Inside a servo, a 5 g motor stands upright with its front face against a deck. Something must keep pressing it there, whatever the moulded parts and the motor's length add up to, and it should damp rattle.

The space is under the motor's rear face. With the housing shut, 1.0 mm remains between that face and the floor below it. The floor offers a flat 3.2 × 4.2 mm beside the motor's tail boss; about 2 mm of its 3.2 mm width lies beneath the motor. The part is fitted by hand to the floor before the housing closes, and must stay there when the floor is turned over. It sees no oil, only warmth from the motor. 300,000 a year.

A soft spring that forgives a few tenths of a millimetre is all that is needed, so I use foam tape with an adhesive back, cut on a steel-rule die. The adhesive holds it to the floor during assembly and needs no curing.

It is 1.5 mm thick as cut and is squeezed to 1.0 mm, by a third. If the gap comes out 0.2 mm too large, it is still squeezed by 0.3 mm and keeps pushing. In plan it measures 3 × 4 mm, just inside the flat and clear of the tail boss. Roughly 2 × 4 mm of it bears on the motor. The corners are rounded by 0.6 mm.

The part in CadQuery (millimetres):

```python
"""Motor pad. Holds the motor up against the deck; drawn as cut, and squeezed once the case is shut."""

import cadquery as cq

EDGE_R = 0.3
PAD = (3, 4, 1.5)

pad = (
    cq.Workplane("XY")
    .box(*PAD, centered=(True, True, False))
    .edges("|Z")
    .fillet(2 * EDGE_R)
)

result = pad
```
